Robots lift fresh plastic mouldings with this 20 mm suction cup, holding 4.7 N on a level face and half that on an upright one at 60 kPa below atmosphere, with a safety factor of four. It pushes by hand onto an aluminium spigot under a body 12 mm across flats: from the body's underside the spigot is 6 mm in diameter for 3.5 mm, steps out to a 7.5 mm barb 0.5 mm long, then tapers to 5.6 mm at 6 mm, with a 4 mm air hole through it. The joint must be airtight down to 95 kPa below atmosphere, the lip must follow slightly uneven faces, and the cup may reach 20 mm below the body; expect mould oil, 0 to 60 °C and 20,000 pieces a year.

Oil rules out natural rubber, and nitrile covers the temperature range. The top bore is 5.5 mm, stretched 9% over the 6 mm shank to seal. After 3.5 mm it opens to 7 mm, and the barb catches behind that step. A 0.3 mm chamfer starts the cup on the spigot.

The 12 mm neck matches the body and leaves walls of 2.5 mm or more. The skirt thins from about 1.7 mm at its root to 0.6 mm at the lip, so the edge bends to the moulding first. The hollow is 3 mm deep, with a 1 mm radius where it meets the bore.

The lip keeps a 0.5 mm flat, because a finer edge doesn't fill in the mould. If it seals only at the flat's inner edge, 19 mm across, the safety factor is 3.6 instead of 4, so pull tests must settle the rating.

On an upright face the cup holds the moulding only by friction. The 2.35 N asked there, with the factor of four, needs a friction coefficient of 0.5, and mould oil can bring it down to about 0.1. The cup then grips with only 1.9 N, so alone it misses this need and an oily moulding can slide off. The gripper's designer is therefore asked for a ledge under the moulding's lower edge, which carries 4 × 2.35 = 9.4 N and reaches 3 mm past the cup's free lip. While the cup is pressed on, its holder springs in by up to 5 mm and the skirt gives up to 3 mm, so the ledge needs 11 mm of free room past the moulding's face. Without the ledge the cup is for level faces only; with it, pull tests on oily mouldings must reach 9.4 N downward at 60 kPa.

The cup is compression moulded. The bore widens toward the lip, which lets the core draw, and the mould parts at the lip's outer edge, away from the sealing face.

The model, in build123d:

```python
"""Cup, lip down on z = 0; its top, at z = CUP_H, meets the body's underside."""

from build123d import *

LEAD_IN = 0.3
CUP_D = 20
CUP_H = 15.3
NECK_D = 12
SKIRT_H = 3.7
LIP_H = 0.4
LIP_LAND = 0.5  # a finer lip doesn't fill in the mould
CUP_DEPTH = 3
CUP_THROAT_D = 7  # stretched over the barb
CUP_GRIP_D = 5.5  # stretched over the shank
THROAT_R = 1
SHANK_L = 3.5
UP = (Align.CENTER, Align.CENTER, Align.MIN)


def rim(part, d, z):
    """The circular edges of diameter d at height z."""
    return [e for e in part.edges().filter_by(GeomType.CIRCLE) if abs(2 * e.radius - d) < 1e-4 and abs(e.arc_center.Z - z) < 1e-4]


with BuildPart() as cup:
    with BuildSketch(Plane.XZ):  # skirt and neck
        Polygon((0, 0), (CUP_D / 2, 0), (CUP_D / 2, LIP_H), (NECK_D / 2, SKIRT_H), (NECK_D / 2, CUP_H), (0, CUP_H), align=None)
    revolve(axis=Axis.Z)
    Cone(CUP_D / 2 - LIP_LAND, CUP_THROAT_D / 2, CUP_DEPTH, align=UP, mode=Mode.SUBTRACT)
    Cylinder(CUP_THROAT_D / 2, CUP_H - SHANK_L, align=UP, mode=Mode.SUBTRACT)
    Cylinder(CUP_GRIP_D / 2, CUP_H, align=UP, mode=Mode.SUBTRACT)
    fillet(rim(cup, CUP_THROAT_D, CUP_DEPTH), THROAT_R)
    chamfer(rim(cup, CUP_GRIP_D, CUP_H), LEAD_IN)

result = cup.part
```
